Port side cover of a quadcopter's lift-out video module. It holds the module's contents together.

Datum: x aft, z up, y outward from the middle plane; places are (x, z).

- Frame: joint face at y = 9.3, with 1.8 mm holes at (−87.4, 11.2), (−20.6, 11), (−66, 43).
- Transmitter: side at y = 6.5, warm, M2 threads at (−51.75, 42.25), (−26.25, 42.25), (−26.25, 16.75).
- Camera: side at y = 10, two M2 threads 8 mm either side of (−69, 26.3); clamped at any tilt from 0 to 25°.
- Antenna: 3 mm stem in a silicone sleeve, 4.4 mm across when fitted and 8 long. Its axis passes (−41.7, 39.2) at y = 13.2, leaning 37.5° aft and turned 37° outboard; its lead passes inward, with a plug that needs a 2.5 mm hole.
- Release lever: swings on a 1.5 × 22 steel pin along x at y = 8.4, z = 34; its button and hook pass outward. Load 8 N.
- Contact board: x = −34 to −23, z = 9.2 to 10; its end reaches out to y = 10.6.
- Cradle wall: y = 12.15, below z = 14; aft of x = −28.6 its top climbs, to z = 27.5 at x = −18.6.
- 6,000 a year.

Almost everything in the module hangs on this cover, so it needs accurate bosses more than strength. I mould it in PC-ABS, which holds its size next to the warm transmitter. Walls are 1.2 mm, and the mould opens sideways.

Three 6.4 mm bosses reach in to the transmitter, and three pins find the frame. Below z = 14, and beside the higher wall aft, the cover stays within y = 12.1, to pass the cradle.

The camera's screws run in two curved slots, 2.2 mm wide, centred on the tilt axis. Around them the wall is solid from the camera's side out to y = 14, so tightening clamps 4 mm of plastic and does not bow a thin panel.

Two features are machined after moulding. The antenna's socket lies at a compound angle that the mould cannot draw. Its 4 mm bore squeezes the sleeve's wall to 0.5 mm, and a floor stops the stem. Two lugs are bored to 1.49 mm, so the 1.5 mm hinge pin presses in. Windows clear the lever's button and hook by 0.2 to 0.4 mm.

CAD program (FreeCAD, mm):

```python
"""Left cheek: the port side cover. x aft and z up as in the brief, but the part lies at negative y, so outward is -y."""

import math
import FreeCAD as App
import Part
from FreeCAD import Vector

CLEAR = 2.2
BORE_D = 4.2
GAP = 0.2
TOP = 30
DRAFT = 1.5
CRADLE_TOP = 14
CRADLE_FLOOR = 8
NOSE_WALL = 1.2
JOINT_Y, KEEL_Y, PANEL_Y, SHIELD_Y = 9.3, 12.1, 13.5, 14
CATCH_STOP = KEEL_Y - NOSE_WALL
NOSE_FRONT, NOSE_REAR, ROOF_Z = -90.6, -17.6, 47.6
SHOULDER_Z = CRADLE_TOP + 0.2
VTX_X = -39
VTX_Z = 29.5
VTX_T = 13
VTX_PITCH = 25.5
VTX_SCREWS = [(VTX_X + i * VTX_PITCH / 2, VTX_Z + k * VTX_PITCH / 2) for i, k in ((-1, 1), (1, 1), (1, -1))]
CAMERA_X = -69
CAMERA_Z = 26.3
CAMERA_W = 20
CAMERA_HOLES = 16
TILT_RANGE = (0, 25)
NOSE_PINS, PIN_D = [(-87.4, 11.2), (-20.6, 11), (-66, 43)], 1.6
ANTENNA_ROOT, ANTENNA_LEAN, ANTENNA_SPLAY = (-41.7, 13.2, 39.2), 37.5, 37
STEM_IN = 9
STEM_OUT = 23.8
SOCKET_D = 4
SEAT_DEPTH, COAX_HOLE, COAX_DEPTH = 10.8, 2.5, 11.8  # the socket's floor stops stem and sleeve, and lets the MHF plug through
BUTTON = [(-44.4, 17.2, 0.8), (-40.4, 17.2, 0.4), (-39.4, 19.6, 0.4), (-30.4, 19.6, 0.8), (-24.8, 23.2, 0.8), (-26.6, 28.2, 0.8), (-40.6, 28.2, 0.8)]
HINGE_Y = 8.4
HINGE_Z = 34
HINGE_X = -40.8
HINGE_SEAT = 1.49
LUGS = [(-41, -38.8), (-26.8, -24.6)]
HOOK_X = (-43, -36.5)
HOOK_Z = (10.2, 12.3)
DOCK_X = -27
CONTACT_L = 21.2
CONTACT_W = 11
CONTACT_X = DOCK_X - 1.5

XZ = App.Rotation(Vector(1, 0, 0), 90)  # side view, height toward port
YZ = App.Rotation(Vector(1, 1, 1), 120)  # end view, height aft


def oblong(x0, x1, y0, y1, r=0):
    return [(x0, y0, r), (x1, y0, r), (x1, y1, r), (x0, y1, r)]


def outline(corners, height, inset=0, on=XZ):
    """The closed line through corners (u, v, radius), moved inward by inset."""
    at = [Vector(c[0], c[1], 0) for c in corners]
    hand = math.copysign(1, sum(a.cross(b).z for a, b in zip(at, at[1:] + at[:1])))
    runs = []
    for k, corner in enumerate(corners):
        come, go = (at[k] - at[k - 1]).normalize(), (at[(k + 1) % len(at)] - at[k]).normalize()
        turn = math.atan2(come.cross(go).z, come.dot(go))
        left = Vector(0, 0, 1).cross(come + go).normalize()
        tip = at[k] + left * (hand * inset / math.cos(turn / 2))
        if len(corner) > 2 and corner[2]:
            r = max(corner[2] - inset * hand * math.copysign(1, turn), 0.2)
            leg = r * math.tan(abs(turn) / 2)
            runs.append((tip - come * leg, tip + left * math.copysign(r / math.cos(turn / 2) - r, turn), tip + go * leg))
        else:
            runs.append((tip,))
    edges = []
    for run, after in zip(runs, runs[1:] + runs[:1]):
        if len(run) == 3:
            edges.append(Part.Arc(*run).toShape())
        edges.append(Part.LineSegment(run[-1], after[0]).toShape())
    wire = Part.Wire(edges)
    wire.Placement = App.Placement(on.multVec(Vector(0, 0, height)), on)
    return wire


def prism(corners, start, end, draft=DRAFT, inset=0, on=XZ):
    """The outline at height start on a plane, drawn to height end and narrowing by the draft."""
    if not draft:
        return Part.Face(outline(corners, start, inset, on)).extrude(on.multVec(Vector(0, 0, end - start)))
    lean = abs(end - start) * math.tan(math.radians(draft))
    return Part.makeLoft([outline(corners, start, inset, on), outline(corners, end, inset + lean, on)], True, True)


def sideways(corners, start, end, draft=DRAFT, inset=0):
    """A side outline (x, z) drawn toward port, from start to end off the middle plane."""
    return prism(corners, start, end, draft, inset, XZ)


def post(at, d, start, end, draft=0.0, on=XZ):
    """A round boss or hole of diameter d at height start."""
    base = on.multVec(Vector(at[0], at[1], start))
    way = on.multVec(Vector(0, 0, math.copysign(1, end - start)))
    height = abs(end - start)
    if draft:
        return Part.makeCone(d / 2, d / 2 - height * math.tan(math.radians(draft)), height, base, way)
    return Part.makeCylinder(d / 2, height, base, way)


def facet(solid, corners, inset=0):
    """Cuts a port-side body back to the plane through three corners (x, distance off the middle, z)."""
    a, b, c = [Vector(x, -y, z) for x, y, z in corners]
    out = (b - a).cross(c - a).normalize()
    if out.y > 0:
        out = out * -1
    return solid.cut(Part.makeCylinder(200, 100, a - out * inset, out))


def lens_opening():
    half = [(7, 44.2), (11, 39.2), (11, 21.4), (8.4, 17.6)]
    return prism([*half, *[(-y, z) for y, z in half[::-1]]], -73.5, -96, -0.6, on=YZ)


def pin_bosses(d, start, end, draft):
    """The bosses for the pins between frame and cheeks; the two lower ones fill their corners, solid with floor and end wall."""
    *lower, upper = NOSE_PINS
    r, foot = d / 2, CRADLE_FLOOR + NOSE_WALL / 2
    walls = [(NOSE_FRONT + NOSE_WALL / 2, 1), (NOSE_REAR - NOSE_WALL / 2, -1)]
    corners = [[(wall, foot), (x + way * r, foot), (x + way * r, z + r, r), (wall, z + r)] for (x, z), (wall, way) in zip(lower, walls)]
    return [*[sideways(corner, start, end, draft) for corner in corners], post(upper, d, start, end, draft)]


def antenna_place(side):
    x, y, z = ANTENNA_ROOT
    turn = App.Rotation(Vector(0, 0, 1), side * ANTENNA_SPLAY) * App.Rotation(Vector(0, 1, 0), ANTENNA_LEAN)
    return App.Placement(Vector(x, side * y, z), turn)


def tilt_slot(way, width, start, end):
    """The curved slot that a camera screw sweeps through."""
    low, high = TILT_RANGE

    def spot(tilt, out, on):
        turn = App.Rotation(Vector(0, 1, 0), tilt + 90 - 90 * way)
        return Vector(CAMERA_X, -start, CAMERA_Z) + turn.multVec(Vector(on, 0, CAMERA_HOLES / 2 + out))

    r, middle = width / 2, (low + high) / 2
    arcs = [[(low, r, 0), (middle, r, 0), (high, r, 0)], [(high, r, 0), (high, 0, r), (high, -r, 0)], [(high, -r, 0), (middle, -r, 0), (low, -r, 0)], [(low, -r, 0), (low, 0, -r), (low, r, 0)]]
    wire = Part.Wire([Part.Arc(*[spot(*point) for point in arc]).toShape() for arc in arcs])
    return Part.Face(wire).extrude(Vector(0, start - end, 0))


PAN = [(NOSE_FRONT + 0.1, CRADLE_FLOOR + 0.1, 0.8), (NOSE_REAR - 0.1, CRADLE_FLOOR + 0.1, 0.8), (NOSE_REAR - 0.1, 31.6), (-83.6, 31.6), (NOSE_FRONT + 0.1, 16.4)]
CAMERA_PANEL = [(-88.6, SHOULDER_Z), (-54, SHOULDER_Z), (-54, 45.3), (-66, 45.3), (-74, 45.9), (-77.5, 45.2), (NOSE_FRONT + 0.15, 16.4)]
FRONT_CHEEK = [(-66.2, 45.4), (-54.4, 48.8), (-42.3, 38.7), (-31.6, 32), (-23, 30.5), (-23, 29.2), (-45.4, 29.2), (-50.8, SHOULDER_Z + 0.05), (-59, SHOULDER_Z + 0.05), (-54.6, 25), (-60.9, 35)]
REAR_CHEEK = [(-42.4, 36.6), (-36, ROOF_Z - 0.2), (-20.9, ROOF_Z - 0.2), (-15.75, 34.7), (-17.7, TOP + 0.4), (-34, TOP + 0.4)]
UPPER_FACET = [(-66, 11.9, 45.3), (-54.4, 11.8, 48.6), (-42.5, 17.1, 38.7)]
FLANK_FACET = [(-60.6, 16.2, 35), (-42.5, 17.1, 38.7), (-58.8, 13.9, 14.3)]
REAR_FACET = [(-21, JOINT_Y + 0.5, ROOF_Z), (-36, JOINT_Y + 0.5, ROOF_Z), (-16, 14.9, 34.8)]
BROW_FACET = [(-77, JOINT_Y + 0.6, 45.6), (-66, JOINT_Y + 0.6, 46.8), (-79, PANEL_Y, 39.6)]
TEMPLE = [(-74, 45), (-56, 45), (-56, 48.2), (-58.2, 49.7), (-74, 45.8)]
TEMPLE_FACET = [(-74, JOINT_Y + 1, 45.9), (-58, JOINT_Y + 1, 49.8), (-60, 11.2, 45.5)]
HOOD = [(-81.8, 37), (-80.5, 36.2), (-76, 45.4), (-77.6, 45.4)]
SHIELD = [(-79.9, 14.6), (-63.9, 14.6), (-60, 29), (-66.4, 38), (-73, 38.2), (-77, 33.2), (-75.2, 30.4), (-78, 29.6), (-77.2, 24.4)]
VENTS = [[(-76.6, 28.4), (-76.5, 26.9), (-68.4, 26.4), (-65.2, 27.1), (-64.8, 27.9)], [(-64.2, 24.2), (-62.8, 24.6), (-65.2, 15.8), (-67.4, 15.8)]]
SLOT_WEB = oblong(CAMERA_X - 4.4, CAMERA_X + 2, SHOULDER_Z, 17)  # ties the lower slot's boss to the ledge under it
CHIN_FACET = [(NOSE_FRONT, JOINT_Y + 0.5, 8), (NOSE_FRONT, JOINT_Y + 0.5, 17), (NOSE_FRONT + 2.3, KEEL_Y, 8)]
HEEL_FACET = [(NOSE_REAR, JOINT_Y + 0.1, 8), (NOSE_REAR, JOINT_Y + 0.1, 30), (NOSE_REAR - 2.7, KEEL_Y, 8)]


def cheek_block(corners, to, facets, inset=0):
    block = sideways(corners, JOINT_Y, to - inset, inset=inset)
    for corners in facets:
        block = facet(block, corners, inset)
    return block


def cheek_rooms():
    """The inside of a cheek."""
    front = [(-63.4, 43.8), (-55, 46.4), (-43.6, 37.8), (-37.6, 33.9), (-38, 32.8), (-46.2, 32.8), (-52.4, 15.5), (-57, 15.5), (-53.2, 25), (-59.4, 35.2)]
    inner = facet(facet(sideways(front, JOINT_Y, 17), UPPER_FACET, NOSE_WALL), FLANK_FACET, NOSE_WALL)
    room = cheek_block(PAN, KEEL_Y, [CHIN_FACET, HEEL_FACET], NOSE_WALL)
    room = room.fuse([cheek_block(CAMERA_PANEL, PANEL_Y, [BROW_FACET, CHIN_FACET], NOSE_WALL), cheek_block(REAR_CHEEK, 16.3, [REAR_FACET], NOSE_WALL), inner])
    room = room.fuse([sideways([(-58, 15.6), (-53, 15.6), (-49, 34), (-58, 37)], JOINT_Y, PANEL_Y - NOSE_WALL - 0.05),
                      sideways([(-52, 30), (-26, 30), (-26, 37.4), (-39, 37.4), (-50, 35)], JOINT_Y, CATCH_STOP - 0.05),
                      sideways([(-43, 32.9), (-34, 32.9), (-39, 37), (-43, 35)], JOINT_Y, 13.4)])
    room = room.fuse(sideways(oblong(CONTACT_X - CONTACT_W / 2 - 0.3, CONTACT_X + CONTACT_W / 2 + 0.3, CRADLE_FLOOR + NOSE_WALL - GAP, 11), JOINT_Y, CONTACT_L / 2 + GAP))
    room = room.cut([post(at, 6.4, JOINT_Y, 20, -1) for at in VTX_SCREWS])
    room = room.cut(pin_bosses(3.4, JOINT_Y, 20, -1))
    room = room.cut([tilt_slot(way, 5.4, CAMERA_W / 2, 20) for way in (1, -1)])
    room = room.cut(sideways(SLOT_WEB, KEEL_Y - NOSE_WALL, 20, -1))
    return room.cut([antenna_seat(JOINT_Y, 20, draft=-1), *hinge_lugs(JOINT_Y, 20)])


def antenna_seat(start, end, span=(-SEAT_DEPTH, 2), width=6.4, draft=1):
    """A block that lies along the antenna's stem, as seen from the side."""
    low, high = [antenna_place(-1).multVec(Vector(0, 0, s)) for s in span]
    across = Vector(high.z - low.z, 0, low.x - high.x).normalize() * (width / 2)
    return sideways([(p.x, p.z) for p in (low - across, low + across, high + across, high - across)], start, end, draft)


def seat_coring():
    """Leaves the socket two closed rings, one at its mouth and one at its floor."""
    return antenna_seat(VTX_T / 2, 14.8, (-6.3, -4.1), 3.6)


def antenna_socket():
    """Drilled for the sleeve, and on through the floor for the lead."""
    cone = (SOCKET_D - COAX_HOLE) / 2 / math.tan(math.radians(59))
    lead = Part.makeCylinder(COAX_HOLE / 2, COAX_DEPTH - STEM_IN - cone, Vector(0, 0, -COAX_DEPTH))
    tip = Part.makeCone(COAX_HOLE / 2, SOCKET_D / 2, cone, Vector(0, 0, -STEM_IN - cone))
    sleeve = Part.makeCylinder(SOCKET_D / 2, STEM_IN + STEM_OUT, Vector(0, 0, -STEM_IN))
    socket = sleeve.fuse([tip, lead])
    return socket.transformed(antenna_place(-1).toMatrix())


def hinge_lugs(start, end):
    return [sideways(oblong(*lug, HINGE_Z - 3, HINGE_Z + 2), start, end, math.copysign(0.6, start - end)) for lug in LUGS]


def hinge_bore(d, start, end):
    return post((-HINGE_Y, HINGE_Z), d, start, end, on=YZ)


HOOK = oblong(*HOOK_X, *HOOK_Z)


def moulded_cheek():
    cheek = cheek_block(PAN, KEEL_Y, [CHIN_FACET, HEEL_FACET])
    cheek = cheek.fuse(cheek_block(CAMERA_PANEL, PANEL_Y, [BROW_FACET, CHIN_FACET]))
    cheek = cheek.fuse(cheek_block(FRONT_CHEEK, 18, [UPPER_FACET, FLANK_FACET]))
    cheek = cheek.fuse(cheek_block(REAR_CHEEK, 16.3, [REAR_FACET]))
    cheek = cheek.fuse(cheek_block([(-55, ROOF_Z - 0.25), (-34, ROOF_Z - 0.25), (-34, 31), (-55, 31)], 13.5, [[(-55, 10.2, ROOF_Z), (-34, 10.2, ROOF_Z), (-42, 11.6, 37)]]))  # wall of the antenna's notch
    cheek = cheek.fuse([cheek_block(TEMPLE, 11.5, [TEMPLE_FACET]), facet(sideways(HOOD, JOINT_Y, PANEL_Y + 0.4), BROW_FACET, -0.3)])
    cheek = cheek.fuse(sideways(SHIELD, PANEL_Y - 0.1, SHIELD_Y, 40))
    cheek = cheek.fuse(sideways([(-62.9, 14.8), (-61.2, 14.8), (-56.4, 26.2), (-57.6, 27.8)], PANEL_Y - 0.1, SHIELD_Y, 30))  # rib
    recess = [outline([(-50.8 - out / 3, 14), (-45.4 - out / 3, 28.8 + out), (-20, 28.8 + out), (-20, 14)], y) for y, out in ((KEEL_Y + 0.4, 0), (17.2, 3))]
    cheek = cheek.cut(Part.makeLoft(recess, True, True))  # finger recess
    cheek = cheek.cut(cheek_rooms())
    cheek = cheek.fuse([post(at, 6.4, JOINT_Y, VTX_T / 2, 1) for at in VTX_SCREWS])
    cheek = cheek.fuse([post(at, PIN_D, JOINT_Y, JOINT_Y - 2, 2) for at in NOSE_PINS])
    cheek = cheek.fuse([antenna_seat(JOINT_Y, VTX_T / 2 + 0.3), *hinge_lugs(JOINT_Y, VTX_T / 2 + 0.1)])
    cheek = cheek.cut(sideways([(-78.4, 39), (-76.3, 34.2), (-73, 38.2)], PANEL_Y - 0.25, 15, -30))
    cheek = cheek.cut([cut for vent in VENTS for cut in (sideways(vent, SHIELD_Y - 0.4, 9.8, 2), sideways(vent, SHIELD_Y - 0.4, 15, -35))])
    cheek = cheek.cut(sideways([(-76, 24.3), (-75.9, 23.6), (-64.9, 25.1), (-64.7, 25.8)], PANEL_Y, 15, -20))  # blind slit under the vent
    cheek = cheek.cut([tilt_slot(way, CLEAR, JOINT_Y, 15) for way in (1, -1)])
    for at in VTX_SCREWS:
        cheek = cheek.cut([post(at, CLEAR, 0, 20), post(at, BORE_D - 0.1, JOINT_Y, 20, -0.6)])
    cheek = cheek.cut([sideways(window, CATCH_STOP - 0.1, KEEL_Y + 0.1, 0, -0.3).translated(Vector(0, 0, -0.1)) for window in (BUTTON, HOOK)])
    return cheek.cut([lens_opening(), seat_coring()])


def make_left_cheek():
    cheek = moulded_cheek()
    cheek = cheek.cut(antenna_socket())
    cheek = cheek.cut(hinge_bore(HINGE_SEAT, LUGS[1][1] + 1, HINGE_X - 0.6))  # the pin is pressed in, and the frame's back wall keeps it from walking out
    return cheek.removeSplitter()


result = make_left_cheek()
Part.show(result)
```
